Twice per picker robot, so 8,000 times a year, this button gives a turning rail a definite end position. It sits in a hole 8 mm wide and 3 mm deep in the rail's aluminium underside, 84 mm from the pivot, and sweeps over a fixed ball plunger: a 2.5 mm steel ball with 0.8 mm of stroke and 2 to 4.9 N of spring, whose free top lies 0.15 mm below the rail. The ball must run up onto the button from the side, drop into place at the middle and leave again under a drive of 0.43 N m, without grease.

A small hard ball would soon groove aluminium, so the contact gets its own piece: turned from 100Cr6, hardened, ground on the outside to 8.02 mm for a press fit, and blackened.

The face stands 0.7 mm out of the rail. That presses the ball in by 0.7 - 0.15 = 0.55 mm and leaves 0.25 mm of its stroke. A cone of 14.5 degrees leads up to the face from every side, so the button needs no orientation in its hole.

The seat is a 120 degree cone, 0.6 mm deep. The ball rests on its flank, still pressed in by 0.14 mm, so it centres the rail without play. To leave, it climbs 30 degrees against at most 4.0 N: about 3.2 N with friction, or 0.27 N m at 84 mm, which the drive can give. A chamfer at the back starts the press.

The part in build123d (millimetres):

```python
"""Detent button. From the rail's underside."""

import math
from build123d import *

BUTTON = (8, 3)
BUTTON_PRESS = 0.02
BUTTON_RISE, BUTTON_CREST, BUTTON_SEAT = 0.7, 1.3, (120, 0.6)  # a ramp of 14.5 degrees leads the ball to the seat: its angle and depth


def turned(points):
    """A body of revolution about z from its half section, (r, z)."""
    with BuildSketch(Plane.XZ, mode=Mode.PRIVATE) as section:
        Polygon(*points, align=None)
    revolve(section.sketch, Axis.Z)


r, length, (angle, depth) = (BUTTON[0] + BUTTON_PRESS) / 2, BUTTON[1], BUTTON_SEAT
with BuildPart() as button:
    turned([(0, depth - BUTTON_RISE), (depth * math.tan(math.radians(angle / 2)), -BUTTON_RISE), (BUTTON_CREST, -BUTTON_RISE), (r, 0), (r, length - 0.4), (r - 0.4, length), (0, length)])

result = button.part
```
